A tip-out steel panel on a laboratory instrument is held shut by a bought disc magnet, 6 mm in diameter and 3 thick. We need the piece that holds this magnet in place; there is one in each of our 400 machines a year.

It mounts on the flat inner face of a PVC side plate, which is x 0. The panel's back, when shut, is the plane y 0, and the panel should come to rest there. The panel's steel covers the area beside the plate, and the magnet's middle goes 8 mm below the panel's top edge. A control knob turns nearby, with its edge 12 mm from the plate. It stands on a dial plate that tips out with the panel. The dial plate's end is 4 mm from the side plate, and its rear edge swings up to 7.3 mm below the magnet's middle.

Opening the panel pulls on the magnet with about 5 N. The panel is opened by hand a few times a week, and stain may splash on it.

The plate is PVC, so a PVC block can be solvent cemented to it, with no screws in a spot this small. I mill it to 11 x 12 x 12 mm.

It stands 11 mm out from the plate, which leaves at least 1 mm to the knob. It reaches 6 mm below the magnet's middle, so the dial plate swings past 1.3 mm under it. The cemented face is 12 x 12, or 144 mm², so the 5 N pull, 5.5 mm out, stresses it by only 0.1 MPa.

The magnet goes into a blind bore of 6.1 mm, 3 deep, in the face toward the panel, and is bonded there. The depth equals the magnet's thickness, so it lies flush. The panel then lands on block and magnet together at y 0, with no air gap to weaken the hold. About 2.4 mm of plastic remains beside the magnet at the thinnest place.

CAD program (FreeCAD, mm):

```python
"""Catch block. Its face at x = -5.5 is cemented to the side plate (x 0 in the brief).
The magnet lies flush with z = 0, the back of the shut panel (y 0 in the brief); z runs away from the panel, and y is up."""

import FreeCAD as App
import Part
from FreeCAD import Vector

Z = Vector(0, 0, 1)
CATCH_SIZE = (11, 12, 12)
MAGNET = (6, 3)


def holes(shape, points, way, d, depth):
    for p in points:
        shape = shape.cut(Part.makeCylinder(d / 2, depth, Vector(*p), way))
    return shape


catch = Part.makeBox(*CATCH_SIZE, Vector(-CATCH_SIZE[0] / 2, -CATCH_SIZE[1] / 2, 0))
catch = holes(catch, [(0, 0, 0)], Z, MAGNET[0] + 0.1, MAGNET[1])

result = catch
Part.show(result)
```
